Inside a robot's gearbox, an intermediate shaft passes its torque to the output gear through this pinion.

Requirements:
- Shaft: 12 mm hexagon; the pinion slides on.
- Mate: 45 teeth, module 1.25, 20 degrees, no profile shift, 40 mm between shafts. Its teeth lie from 3 to 15 mm from the rail's face.
- On the same shaft, a bearing's face ends at 1.5 mm. Its inner ring is 13.8 mm across; a shield set 0.3 mm back reaches to 19 mm, and the fixed ring lies beyond. A larger gear starts at 17.5 mm.
- 7.6 N m at most, reversing, 1,490 rpm, greased.
- Two a year.

With 45 teeth opposite and 40 mm between shafts, 19 teeth remain. The pinion is the weaker partner: 7.6 N m on an 11.9 mm pitch radius is 640 N, or about 136 MPa in teeth that mesh over 12 mm. Its teeth also meet more often than the mate's. Hobbed and case-hardened 16MnCr5 covers both.

The teeth are 15 mm wide, from 2.5 to 17.5 mm, so they overlap the mate at both ends and end play never shortens the contact. One end stands against the larger gear. At the other, a hub 17 mm across and 0.7 mm long bears on the inner ring only and leaves 0.3 mm of play.

The bore is a 12.2 mm hexagon, with 0.2 mm across the flats for movement in hardening and 0.5 mm corner radii against quench cracks. Those radii leave only 0.08 mm over the corners of a sharp-edged shaft, so the shaft must be turned to 13.7 mm over its corners, which makes 0.23 mm there. About 3.3 mm of steel remains between the bore's corners and the tooth roots.

CAD program (build123d, mm):

```python
"""Cluster pinion. z = 0 is the end against the larger gear, 17.5 mm from the rail's face; z points to the rail."""

import math
from build123d import *

HEX = 12
FLOAT = 0.3
MOTOR_SHAFT = 8
MOTOR_BORE = MOTOR_SHAFT + 0.03
KEY = 2
KEYWAY = 5
MODULE, PRESSURE, BACKLASH = 1.25, 20, 0.1
GEAR_PLAY, GEAR_CORNER = 0.2, 0.5       # room for what hardening moves, and no sharp corner to crack in the quench
CLUSTER_PINION = dict(teeth=19, shift=0, width=15, hub_d=17, hub=1 - FLOAT, hex_af=HEX)
BOTTOM = (Align.CENTER, Align.CENTER, Align.MIN)
CUT = Mode.SUBTRACT


def polar(r, degrees, at=(0, 0)):
    return at[0] + r * math.cos(math.radians(degrees)), at[1] + r * math.sin(math.radians(degrees))


def rounded_outline(corners):
    """A face through corners (x, y, radius)."""
    with BuildSketch(mode=Mode.PRIVATE) as outline:
        with BuildLine():
            Polyline([c[:2] for c in corners], close=True)
        make_face()
        for x, y, r in corners:
            if r:
                fillet(outline.vertices().sort_by_distance((x, y, 0))[0], r)
    return outline.sketch


def over_corners(af):
    """The radius over a hexagon's corners."""
    return af / math.sqrt(3)


def tooth_outline(teeth, shift=0, module=MODULE, z=0):
    """Involute teeth, the first one on +x."""
    pitch, pressure = module * teeth / 2, math.radians(PRESSURE)
    tip, root = pitch + module * (1 + shift), pitch - module * (1.25 - shift)

    def half(r):
        a = math.acos(min(1, pitch * math.cos(pressure) / r))
        return math.degrees((math.pi / 2 + 2 * shift * math.tan(pressure) - BACKLASH / module) / teeth + math.tan(pressure) - pressure - math.tan(a) + a)

    foot, step = root + 0.35 * module, 360 / teeth
    flank = (foot, (foot + tip) / 2, tip)
    with BuildSketch(Plane.XY.offset(z), mode=Mode.PRIVATE) as outline:
        with BuildLine():
            for k in range(teeth):
                a = k * step
                ThreePointArc([polar(r, a - half(r)) for r in flank])
                ThreePointArc([polar(tip, a + s * half(tip)) for s in (-1, 0, 1)])
                ThreePointArc([polar(r, a + half(r)) for r in flank[::-1]])
                ThreePointArc(polar(foot, a + half(foot)), polar(root, a + step / 2), polar(foot, a + step - half(foot)))
        make_face()
    return outline.sketch


def gear(teeth, shift, width, hub_d, hub, hex_af):
    """Teeth from z = 0, the hub above them; bored for a hexagon shaft, or else keyed."""
    with BuildPart(mode=Mode.PRIVATE) as wheel:
        extrude(tooth_outline(teeth, shift), width)
        Cylinder(hub_d / 2, width + hub, align=BOTTOM)
        if not hex_af:
            Cylinder(MOTOR_BORE / 2, width + hub, align=BOTTOM, mode=CUT)
            Box(KEYWAY, KEY, width + hub, align=(Align.MIN, Align.CENTER, Align.MIN), mode=CUT)
        else:
            corners = [(*polar(over_corners(hex_af + GEAR_PLAY), a), GEAR_CORNER) for a in range(0, 360, 60)]
            extrude(rounded_outline(corners), width + hub, dir=(0, 0, 1), mode=CUT)
    return wheel.part


result = gear(**CLUSTER_PINION)
```
